Design the part that closes a desk globe's hollow foot from below, carries the steel weight inside it and gives a felt pad a flat face to stick to. Heights are from the desk: the felt's top is at 1.5 mm, the weight (116 mm across) has its underside at 14.9 mm, and the cover's skirt is 134.8 mm across inside and ends at 2 mm. An M6×20 screw on the axis comes up from below through this part, the weight and a 0.6 mm cover into a post at 19.5 mm, pulling 2,500 N; its head is 12 mm across and 4.6 mm high, over a 1.6 mm lock washer and a 25 × 1.5 mm washer, and must stay clear of the desk and within reach of a driver. The globe weighs 1 kg, a hand may add 50 N, and 40,000 are needed a year.

A tray with a central well does all of this in one ABS moulding, with a general wall of 2 mm.

The well is 28 mm across at the mouth, which admits the 25 mm washer and a driver. Its 2 mm ceiling lies against the weight and takes the screw's pull: 2,500 N over 457 mm² is 5.5 MPa. The screw head ends 5.2 mm above the desk.

Farther out, a ring of 54 mm inner radius supports the weight near its edge. It is 1.5 mm thick at the root.

The rim is 9 mm high and stands just inside the skirt, with 0.3 mm of play a side at its top, so it backs the thin metal when someone grips the foot. The underside is flat from the well to the rim, for the felt.

All walls have 1° of draft and there are no undercuts, so a two-part mould opens straight. Fillets of 0.8 mm ease the corners.

The part in FreeCAD (millimetres):

```python
"""Base bottom. A tray that closes the base, backs the skirt and takes the felt on its flat underside.

z = 0 is that underside, 1.5 mm above the desk.
"""

from math import radians, tan

import FreeCAD as App
import Part
from FreeCAD import Vector

DRAFT = tan(radians(1))  # on moulded walls
M6_CLEAR = 6.6
BASE_R, BASE_H = 68, 19.5
COVER_T = 0.6
PAD_T = 1.5
WEIGHT_T = 4
WEIGHT_Z = BASE_H - COVER_T - WEIGHT_T
BOTTOM_WALL, BOTTOM_FILLET, BOTTOM_PLAY = 2, 0.8, 0.3  # play a side in the skirt
BOTTOM_R, BOTTOM_H = BASE_R - COVER_T - BOTTOM_PLAY, WEIGHT_Z - PAD_T
RIM_H, RING_R, RING_T, WELL_R = 9, 54, 1.5, 14

rise, foot_r = BOTTOM_H - BOTTOM_WALL, BOTTOM_R - RIM_H * DRAFT
profile = [
    (0, rise),
    (WELL_R - rise * DRAFT, rise),
    (WELL_R, 0),
    (foot_r, 0),
    (BOTTOM_R, RIM_H),
    (foot_r - BOTTOM_WALL + (RIM_H - BOTTOM_WALL) * DRAFT, RIM_H),
    (foot_r - BOTTOM_WALL, BOTTOM_WALL),
    # ring on which the weight lies
    (RING_R + RING_T, BOTTOM_WALL),
    (RING_R + RING_T - rise * DRAFT, BOTTOM_H),
    (RING_R + rise * DRAFT, BOTTOM_H),
    (RING_R, BOTTOM_WALL),
    # well for the screw's head
    (WELL_R + BOTTOM_WALL, BOTTOM_WALL),
    (WELL_R + BOTTOM_WALL - rise * DRAFT, BOTTOM_H),
    (0, BOTTOM_H),
]

outline = Part.makePolygon([Vector(r, 0, z) for r, z in profile + profile[:1]])
bottom = Part.Face(outline).revolve(Vector(0, 0, 0), Vector(0, 0, 1), 360)
edges = [
    e
    for e in bottom.Edges
    if isinstance(e.Curve, Part.Circle)
    and min(abs(e.Curve.Center.z - z) for z in (0, BOTTOM_WALL, rise)) < 0.01
]
bottom = bottom.makeFillet(BOTTOM_FILLET, edges)
bottom = bottom.cut(Part.makeCylinder(M6_CLEAR / 2, BOTTOM_H + 1))

result = bottom
Part.show(result)
```
